Design the tub of a drone's slide-on battery; 40 a year. It hangs from its lid, outdoors in rain. In mm: x from the centre line, y back from the front face, z up from the underside.

- Six modules, 39 × 115 × 54 and 0.49 kg, two abreast. Leads leave at a 9 × 20 step in the inner rear corner. Each lifts out with its leads, and must go in only one way round.
- Lid, 92 × 376: underside z 58; M3 holes at x ±37, y 3.5, 126.5, 249.5 and 372.5.
- Rear cap: on the y 376 face; M3 holes at x ±39, z 24 and 44.
- Both joints have 1.5 foam, to be squeezed to 1.
- Protection unit: behind that face, M3 at x ±27, z 9.5. All leads plug into it.

A 1 m/s landing puts an estimated 1.9 kN on the lid's hold.

The lid's holes fall between the rows of modules and at both ends, so I put the strength there: 7 mm walls take 4 mm brass inserts with 1.5 mm left on each side. Between the rows they thin to 2 mm away from the screws.

Lands 1 mm high at the lid's inserts, and dowels 3 mm long at the cap's, set the foam's squeeze however hard the screws are turned.

A 26 mm way runs back along the middle for the leads. It is open above between the rows, so a module lifts out with its leads on. A block on the floor stands in each module's step and stops it going in reversed.

PA12 insulates, and sintering makes the walls, keys and bosses in one piece without a mould. The case is printed standing on end to fit the powder bed.

The landing gives 1,900 / 8 = 240 N a screw on average, more in the two inner rows; the inserts' hold is to be pull-tested.

CAD program (build123d, mm):

```python
"""Battery case. Its front face lies at y = -176 here and its underside at z = 19; the brief counts from these faces. The lid's lands, with their inserts flush, stand proud of the rim, and the cap's dowels of the end wall: they set the squeeze of the two gaskets."""

from build123d import *

WALL = 2
SEAL_GAP = 1
INSERT_D = 4
INSERT_L = 6
CASE_X = 46
CASE_FRONT = -176
CASE_REAR = 200
CASE_Z = 19
CASE_TOP = 77
CASE_R = 6
MODULE = (39, 115, 54)
MODULE_X = 24
CROSS_WALL = 7
MODULE_PITCH = (CASE_REAR - CASE_FRONT - CROSS_WALL) / 3
MODULE_YS = [CASE_FRONT + (CROSS_WALL + MODULE_PITCH) / 2 + k * MODULE_PITCH for k in range(3)]
LID_ROWS = [CASE_FRONT + CROSS_WALL / 2 + k * MODULE_PITCH for k in range(4)]
LID_SCREWS = [(x, y) for y in LID_ROWS for x in (-37, 37)]
CAP_SCREWS = [(x, z) for x in (-39, 39) for z in (43, 63)]
DOWEL_D = 8
DOWEL_L = 3
RIM_Z = CASE_TOP - SEAL_GAP
LEAD_WAY = (13, 31, 72)
LID_LAND = (10, 3)
GUARD_UNIT_Z = 45
GUARD_UNIT_HOLES = [(side * 27, -16.5) for side in (1, -1)]
CUT = Mode.SUBTRACT


def block(x0, x1, y0, y1, z0=-10, z1=260):
    (x0, x1), (y0, y1), (z0, z1) = sorted((x0, x1)), sorted((y0, y1)), sorted((z0, z1))
    return Solid.make_box(x1 - x0, y1 - y0, z1 - z0, Plane((x0, y0, z0)))


def brick(x0, x1, y0, y1, z0=-10, z1=260, mode=Mode.ADD):
    add(block(x0, x1, y0, y1, z0, z1), mode=mode)


def rod(d, z0, z1, mode=Mode.ADD):
    add(Solid.make_cylinder(d / 2, abs(z1 - z0), Plane((0, 0, min(z0, z1)))), mode=mode)


def pad(size, radius, z0, z1, mode=Mode.ADD):
    outline = Wire.make_rect(*size[:2], Plane((0, 0, z0)))
    add(Solid.extrude(Face(outline.fillet_2d(radius, outline.vertices())), (0, 0, z1 - z0)), mode=mode)


def facing(origin, way):
    """A place whose z points the given way; its x lies along x, or along y where z does."""
    return Plane(origin, x_dir=(0, 1, 0) if way[0] else (1, 0, 0), z_dir=way).location


AFT = (0, 1, 0)


def insert_hole():
    rod(INSERT_D, -INSERT_L - 2, 0.5, CUT)


GUARD_UNIT_POSTS = [facing((x, CASE_REAR + DOWEL_L, GUARD_UNIT_Z + z), AFT) for x, z in GUARD_UNIT_HOLES]

inner, (way, way_low, way_top) = CASE_X - WALL, LEAD_WAY
with BuildPart() as case:
    brick(-CASE_X, CASE_X, CASE_FRONT, CASE_REAR, CASE_Z, RIM_Z)
    fillet(case.edges().filter_by(lambda e: e.center().Z < RIM_Z - 1 and e.center().Y < CASE_REAR - 1), CASE_R - 2)
    with Locations(*[(0, y) for y in MODULE_YS]):
        pad((2 * inner, MODULE_PITCH - CROSS_WALL), 1, CASE_Z + WALL, RIM_Z, CUT)
        pad((60, MODULE_PITCH - WALL), 1, CASE_Z + WALL, way_top, CUT)
    brick(MODULE[0] / 2 + 0.5 - MODULE_X, MODULE_X - MODULE[0] / 2 - 0.5, CASE_FRONT + 4, CASE_REAR - 4, CASE_Z + WALL, CASE_Z + 9)  # rib between the modules
    for y in MODULE_YS:  # keys: a module goes in only with its step toward the rear
        brick(-12, 12, y + MODULE[1] / 2 - 18, y + MODULE_PITCH / 2, CASE_Z + WALL, CASE_Z + 11)
    brick(-way, way, MODULE_YS[0], MODULE_YS[-1], way_low, RIM_Z, CUT)  # open above, so that a module lifts out with its leads
    brick(-way, way, MODULE_YS[-1], CASE_REAR, way_low, way_top, CUT)
    with Locations(*GUARD_UNIT_POSTS):
        rod(DOWEL_D, -DOWEL_L - CROSS_WALL, 0)
    with Locations(*[facing((x, CASE_REAR, z), AFT) for x, z in CAP_SCREWS]):
        rod(DOWEL_D, 0, DOWEL_L)
    with Locations(*LID_SCREWS):
        pad(LID_LAND, 1, RIM_Z, CASE_TOP)
    with Locations(*[(x, y, CASE_TOP) for x, y in LID_SCREWS], *[facing((x, CASE_REAR + DOWEL_L, z), AFT) for x, z in CAP_SCREWS], *GUARD_UNIT_POSTS):
        insert_hole()

result = case.part
```
